In each leg of a motion platform the motor's rotor rides directly on the tail of a ball screw, and this part joins the two. The datum is a shoulder on the screw. Behind it the tail is 30 mm in diameter, with a key 8 × 7 × 50 mm sunk 4 mm deep, centred 37.5 mm back; an M30 nut, 45 mm across, clamps from 75 mm behind the shoulder. Ahead of it the screw is 38 mm thick, and a 62 mm lock nut starts at 94 mm. The rotor is a ring with a 70 mm bore, 150 mm long, and must lie from 69 mm behind the shoulder to 81 mm ahead. Torque peaks at 100 N m and reverses constantly, at up to 1,650 rpm. The space is dry and sealed. Yearly need: 240.

Half of the rotor lies ahead of the shoulder, where the screw is thicker, so the part is a hub that opens into a drum. The 30 mm hub is 75 mm long and is clamped between shoulder and nut. The drum ahead of it is bored to 56 mm and clears the 38 mm screw all round. It ends 13 mm short of the lock nut.

The rotor's seat is 70.06 mm, a press fit, and a 78 mm collar 6 mm thick sets where the rotor stops. The drum keeps a 7 mm wall under it.

One broached keyway runs through the hub. At 100 N m the key sees 6.7 kN on 42 × 3 mm of flank, or 53 MPa, which C45 bears well. The part is turned from bar, so bore and rotor seat can be finished true to each other.

The part in CadQuery (millimetres):

```python
"""Motor shaft. The screw's shoulder lies at z = 248, and +z points ahead."""

import cadquery as cq

TIGHT = 0.06
EDGE, LEAD = 0.5, 1  # broken edge, lead-in chamfer
STACK_AT = 179
STACK = 150
ROTOR_SEAT = 70
ROTOR_COLLAR = 78
ROTOR_COLLAR_T = 6
DRUM_BORE = 56
HUB_BORE = 30
HUB_L = 75
ROTOR_KEY = (8, 7, 50, 4)


def contour(*corners):
    """A turned outline as (radius, z), from corners (diameter, z) or (diameter, z, chamfer) in order round the section."""
    points, out = [cq.Vector(c[0] / 2, c[1]) for c in corners], []
    for k, (corner, p) in enumerate(zip(corners, points)):
        neighbours = (points[k - 1], points[(k + 1) % len(points)])
        out += [p + (q - p).normalized() * corner[2] for q in neighbours] if len(corner) > 2 else [p]
    return [(round(p.x, 4), round(p.y, 4)) for p in out]


def spin(profile):
    return cq.Workplane("XZ").polyline(profile).close().revolve(360, (0, 0), (0, 1))


def keyway_top(key, bore):
    _, height, _, depth = key
    return bore / 2 + height - depth + 0.3


def keyway(key, bore, start, length):
    return cq.Workplane("XY", origin=(0, 0, start)).box(keyway_top(key, bore), key[0], length, centered=(False, True, False))


ROTOR_FIT, HUB_AT, STACK_END = ROTOR_SEAT + TIGHT, STACK_AT - ROTOR_COLLAR_T, STACK_AT + STACK
HUB_END = HUB_AT + HUB_L
MOTOR_SHAFT = contour((HUB_BORE, HUB_AT, EDGE), (ROTOR_COLLAR, HUB_AT, EDGE), (ROTOR_COLLAR, STACK_AT, EDGE), (ROTOR_FIT, STACK_AT), (ROTOR_FIT, STACK_END, LEAD),
                      (DRUM_BORE, STACK_END, EDGE), (DRUM_BORE, HUB_END), (HUB_BORE, HUB_END, LEAD))

result = spin(MOTOR_SHAFT).cut(keyway(ROTOR_KEY, HUB_BORE, HUB_AT, HUB_L))
```
